People will pull a dripping pool robot out of the water by this grip, so it must take 120 N upward at its middle. It sits at the rear end. x is forward from mid-length, z up from the floor.

Two chassis bosses at x = -163, y = ±83 have 3.5 mm pilots, reached through 4.6 mm holes in a cover bed at z = 159.5. The bed spans x = -168 to -152.5 and y = ±90. Below the grip the cover has a finger scoop with its floor at z = 152, ±62 mm wide.

On both sides a trim ring continues from y = ±70.7. Your face must run on flush with it: from x = -179, z = 160 it curves inward and up to about x = -153, z = 182. Sun and chlorinated water; 30,000 a year.

The visible face is given, so strength has to come from what lies under it. I mould a hollow ASA shell with a 2.1 mm skin and close it with a web from end wall to end wall, 2.6 mm thick at its foot and 2.9 mm at the skin. There it is thicker than the skin itself, so a sink line will show along the face. A thinner web would cost strength; instead I have the mould spark-textured, on the curved face only, since the front and end walls, with 0.6° of draft, would scuff. The texture makes the line fainter but may not hide it: judge that on the first mouldings. Between the screws the moment is at most 120 × 166/4 = 4,980 N mm. Web and rear skin, both some 15 mm high, give about 180 mm³, so 28 MPa against a yield near 40. Fresh ABS is about as strong as ASA, but sun makes it brittle, and the grip could then snap under load.

Each end has an ear, 3.5 mm thick and 13.3 wide. At its root, 13 mm from the screw, 60 N would give a bare ear 29 MPa; two gussets bring that down. The front wall ends at z = 173, which leaves 21 mm for the fingers. Only their tips get under it, some 11 mm as far as the web, and they bear on the wall's lower edge, which is only 2.5 mm wide. Sharp corners there would dig into them, so both are rounded by 1 mm; try the hold with wet hands on a printed part before the mould is cut. Three small slots in the top let air out. The rear edges of the end walls lean by 3.5°, so that the mould halves shut without rubbing.

The part in build123d (millimetres):

```python
"""Handle, moulded in ASA; only its curved face is spark-textured."""

import math
from functools import cache
from build123d import *

WALL = 2.5
DRAFT = 0.6  # degrees, on ribs, bosses and bores
THIN_COVE = 1
ROOT_R = 0.7
GRIP_R = 1  # on the edge that the fingers bear on
SHUT_OFF = 3.5  # degrees, on edges at which the halves of a mould shut on each other
TILT, RIM_Z = 6.3, 140.3
HALF_L, HALF_W, END_R, CORNER_R = 179, 173, 800, 54
TRIM_CURVE = ((0, 0), (0.5, 9), (12, 18.5), (28, 25.3))  # Bezier points: inward, upward
TRIM_T = 2
HANDLE_HALF, HANDLE_FRONT, HANDLE_SCREW, EAR_Z, EAR_T = 70, -153, (-163, 83), 159.5, 3.5
SLOPE = math.tan(math.radians(TILT))
AXES = {"z": lambda u, v, h: Vector(u, v, h), "y": lambda u, v, h: Vector(u, h, v), "x": lambda u, v, h: Vector(h, u, v)}


def tan(degrees):
    return math.tan(math.radians(degrees))


def polar(r, degrees, u=0, v=0):
    return u + r * math.cos(math.radians(degrees)), v + r * math.sin(math.radians(degrees))


def rect(u0, u1, v0, v1, r=0):
    return [(u0, v0, r), (u1, v0, r), (u1, v1, r), (u0, v1, r)]


def about(u, v, half_u, half_v, r=0):
    return rect(u - half_u, u + half_u, v - half_v, v + half_v, r)


def outline(corners, h, axis="z", inset=0.0):
    """A closed sketch through corners (u, v[, radius]) at h along the axis, set in by inset."""
    points = [Vector(c[0], c[1]) for c in corners]
    hand = math.copysign(1, sum(a.cross(b).Z for a, b in zip(points, points[1:] + points[:1])))
    turns = []
    for k, p in enumerate(points):
        a, b = (p - points[k - 1]).normalized(), (points[(k + 1) % len(points)] - p).normalized()
        bend = math.atan2(a.cross(b).Z, a.dot(b))
        left = (Vector(-a.Y, a.X) + Vector(-b.Y, b.X)).normalized()
        p = p + left * (hand * inset / math.cos(bend / 2))
        r = corners[k][2] if len(corners[k]) > 2 else 0
        r = max(r - inset * hand * math.copysign(1, bend), 0.2) if r else 0
        run = r * math.tan(abs(bend) / 2)
        crest = p + left * math.copysign(r / math.cos(bend / 2) - r, bend)
        turns.append([AXES[axis](q.X, q.Y, h) for q in (p - a * run, crest, p + b * run)])
    edges = []
    for turn, after in zip(turns, turns[1:] + turns[:1]):
        if (turn[2] - turn[0]).length > 1e-6:
            edges.append(Edge.make_three_point_arc(*turn))
        if (after[0] - turn[2]).length > 1e-6:
            edges.append(Edge.make_line(turn[2], after[0]))
    return Wire(edges)


def prism(corners, start, end, draft=DRAFT, axis="z", inset=0.0):
    """The sketch, true to size at start, extruded to end; it narrows by the draft on the way."""
    first = outline(corners, start, axis, inset)
    if not draft:
        return Solid.extrude(Face(first), AXES[axis](0, 0, end - start))
    return Solid.make_loft([first, outline(corners, end, axis, inset + abs(end - start) * tan(draft))], ruled=True)


def peg(u, v, d, start, end, draft=DRAFT, axis="z"):
    """A round boss or hole, d across at start; it narrows by the draft toward end."""
    length = abs(end - start)
    plane = Plane(AXES[axis](u, v, start), z_dir=AXES[axis](0, 0, end - start))
    return Solid.make_cone(d / 2, d / 2 - length * tan(draft), length, plane) if draft else Solid.make_cylinder(d / 2, length, plane)


def block(x0, x1, y0, y1, z0, z1):
    return Solid.make_box(x1 - x0, y1 - y0, z1 - z0, Plane((x0, y0, z0)))


def pair(*shapes):
    """The features on the left side, and their mirror images on the right."""
    solids = [s for shape in shapes for s in shape.solids()]
    return solids + [s.mirror(Plane.XZ) for s in solids]


def within(limit, *shapes):
    """What lies of each feature inside the limit."""
    return [s for shape in shapes for s in shape.intersect(limit).solids()]


def inside_corners(part, where=lambda x, y, z: True):
    """The edges at which two faces of a body meet in a sharp inside corner; where picks among them by their middles, with y as on the left side."""
    sides, corners = {}, []
    for face in part.faces():
        for edge in face.edges():
            sides.setdefault(edge, []).append(face)
    for edge, faces in sides.items():
        at = edge.position_at(0.5)
        if len(faces) == 2 and where(at.X, abs(at.Y), at.Z):
            a, b = (face.normal_at(at) for face in faces)
            if a.get_angle(b) > 35 and a.cross(b).dot(edge.tangent_at(0.5)) < 0:
                corners.append(edge)
    return corners


def rim(x, w=0.0):
    return RIM_Z - SLOPE * x + w


def ring(inset, w, end_inset=None):
    """The body's outline, set in from sides and ends, w over the rim."""
    ends = inset if end_inset is None else end_inset
    half, r, big = HALF_W - inset, CORNER_R - (inset + ends) / 2 + max(inset - 40, 0), END_R - ends
    far, joint = HALF_L - END_R, math.degrees(math.asin((half - r) / (big - r)))
    centre = polar(big - r, joint, far, 0)
    corner = [polar(r, a, *centre) for a in (joint, (joint + 90) / 2, 90)]
    spot = lambda p, sx, sy: Vector(sx * p[0], sy * p[1], rim(sx * p[0], w))
    edges = []
    for s in (1, -1):
        edges += [Edge.make_three_point_arc(spot(corner[0], s, -s), spot((far + big, 0), s, s), spot(corner[0], s, s)),
                  Edge.make_three_point_arc(*(spot(p, s, s) for p in corner)),
                  Edge.make_line(spot(corner[2], s, s), spot(corner[2], -s, s)),
                  Edge.make_three_point_arc(*(spot(p, -s, s) for p in corner[::-1]))]
    return Wire(edges)


@cache
def skin(under, foot=0.0, top=1.0):
    """The rounded shoulder that runs all round the body, so far under the trim's face."""
    p, rings = [Vector(*q) for q in TRIM_CURVE], [ring(under + foot * tan(2), foot)]
    for t in (0.14, 0.28, 0.42, 0.56, 0.7, 0.85, top):
        at = p[0] * (1 - t) ** 3 + p[1] * (3 * t * (1 - t) ** 2) + p[2] * (3 * t * t * (1 - t)) + p[3] * t ** 3
        way = ((p[1] - p[0]) * (1 - t) ** 2 + (p[2] - p[1]) * (2 * t * (1 - t)) + (p[3] - p[2]) * t * t).normalized()
        rings.append(ring(at.X + under * way.Y, at.Y - under * way.X))
    return Solid.make_loft(rings)


@cache
def behind_end_walls(half):
    """The handle's shell is open there; the walls' rear edges lean."""
    return prism(rect(-210, -166.8, -half, half), EAR_Z - 5, 200, SHUT_OFF)


def finger_way():
    return prism([(6 - HANDLE_HALF, 150), (HANDLE_HALF - 6, 150), (HANDLE_HALF - 9, 173, 5), (9 - HANDLE_HALF, 173, 5)], -160, -140, 0, "x")


x, y = HANDLE_SCREW
with BuildPart() as handle:
    add(skin(0, 0.3, 1.04))
    add(prism(rect(-200, HANDLE_FRONT, -HANDLE_HALF, HANDLE_HALF, 2), EAR_Z - 3, 200), mode=Mode.INTERSECT)
    # hollow underneath; its end walls stand in the cover's bed, and the fingers pass under its front wall
    room = prism(rect(-210, HANDLE_FRONT - WALL, WALL - HANDLE_HALF, HANDLE_HALF - WALL), EAR_Z - 5, 200).fuse(behind_end_walls(90))
    add(within(skin(TRIM_T + 0.1, -1, 1.1), room) + [block(-167.5, -140, -90, 90, 140, EAR_Z)], mode=Mode.SUBTRACT)
    add(finger_way(), mode=Mode.SUBTRACT)
    fillet(inside_corners(handle.part, lambda x, y, z: x > -167), THIN_COVE)
    # a web from end wall to end wall makes it a channel
    add(within(skin(1, -1, 1.03), prism(rect(-167.1, -164.5, 1 - HANDLE_HALF, HANDLE_HALF - 1), EAR_Z + 0.5, 180, -DRAFT)))
    fillet(inside_corners(handle.part, lambda x, y, z: x > -166 and y < HANDLE_HALF - 10), ROOT_R)
    # both corners of the front wall's lower edge are round, for the fingers
    fillet(handle.edges().filter_by(lambda edge: (edge.position_at(0.5) - Vector(HANDLE_FRONT - WALL / 2, 0, 173)).length < 2), GRIP_R)
    # an ear at each end, stiffened by two gussets
    add(pair(prism(rect(-167.3, HANDLE_FRONT - 1, HANDLE_HALF - 2, 89.5, 2), EAR_Z, EAR_Z + EAR_T)))
    for at, reach, high in ((HANDLE_FRONT - 2.3, 18, 13), (-166, 8.5, 9)):
        slope = prism([(HANDLE_HALF - 1.5, EAR_Z + 1), (HANDLE_HALF + reach, EAR_Z + 1), (HANDLE_HALF + reach - 0.5, EAR_Z + EAR_T + 1), (HANDLE_HALF - 1.5, EAR_Z + high)], -170, -150, 0, "x")
        add(pair(*within(slope, prism(rect(at - 1.1, at + 1.1, 60, 95), EAR_Z, 180))))
    add(pair(peg(x, y, 4.6, EAR_Z - 1, EAR_Z + EAR_T + 0.5)) + [prism(about(-159, v, 1.4, 2.4, 1), 174, 195, 0) for v in (-42, 0, 42)], mode=Mode.SUBTRACT)  # screws, air vents

result = handle.part
```
